Close the far bearing seat of a linear axis's drive shaft against dust. The seat is a 32 mm bore in a flat housing face, and the bearing's outer ring lies 7 mm below that face. The ring must stay free to move along the bore, as the shaft is located at its other end. A washer 20 mm across and a screw head 10 mm across turn with the shaft; the head stands 4 mm out of the face. The face has four M3 threads on a 28 mm square round the axis, and its nearest edge is 25 mm from the axis. There is no load beyond handling. 500 a year.

The cap has to clear a turning screw and leave the bearing alone. It is round, so I turn it from 6061-T6 bar, drill four holes in a jig and anodise it.

A spigot of 31.9 mm centres it in the bore. It reaches 3 mm in, which leaves 4 mm for the bearing's outer ring to float.

The inside is hollowed to 24 mm, 2 mm clear of the washer all round. The cap stands 8 mm high with a 2 mm end wall, so the screw head has 2 mm of air in front of it.

The outside is 48 mm. That puts 2.5 mm of metal outside the 3.4 mm screw holes and keeps the cap within the housing's edge.

The model, in build123d:

```python
"""Bearing cap. Hollow over the shaft's end screw."""

from build123d import *

CLEAR = {3: 3.4, 4: 4.5, 5: 5.5, 6: 6.6}
LEAD_IN = 0.5
B6002 = (15, 32, 9)
CAP_D, CAP_T, CAP_SPIGOT_L, CAP_PLAY, CAP_GRID, CAP_RECESS_D, CAP_WALL = 48, 8, 3, 0.1, 28, 24, 2
CAP_HOLES = [(a * CAP_GRID / 2, b * CAP_GRID / 2) for a in (-1, 1) for b in (-1, 1)]
HIGH = (Align.CENTER, Align.CENTER, Align.MAX)


def outline(corners):
    """A face through corners (u, v) or (u, v, radius)."""
    with BuildSketch() as sketch:
        with BuildLine():
            Polyline(*[c[:2] for c in corners], close=True)
        make_face()
        for u, v, radius in (c for c in corners if len(c) == 3):
            fillet(sketch.vertices().sort_by_distance((u, v, 0))[0], radius)
    return sketch.sketch


def turned(corners):
    """A solid of revolution about Z from corners (radius, z)."""
    with BuildPart() as part:
        revolve(Plane.XZ * outline(corners), Axis.Z)
    return part.part


r, spigot = CAP_D / 2, (B6002[1] - CAP_PLAY) / 2
with BuildPart() as part:
    add(turned([(0, -CAP_SPIGOT_L), (spigot - LEAD_IN, -CAP_SPIGOT_L), (spigot, LEAD_IN - CAP_SPIGOT_L), (spigot, 0), (r, 0), (r, CAP_T - LEAD_IN), (r - LEAD_IN, CAP_T), (0, CAP_T)]))
    with Locations((0, 0, CAP_T - CAP_WALL)):
        Cylinder(CAP_RECESS_D / 2, CAP_T + CAP_SPIGOT_L, align=HIGH, mode=Mode.SUBTRACT)
    with Locations(CAP_HOLES):
        Hole(CLEAR[3] / 2)

result = part.part
```
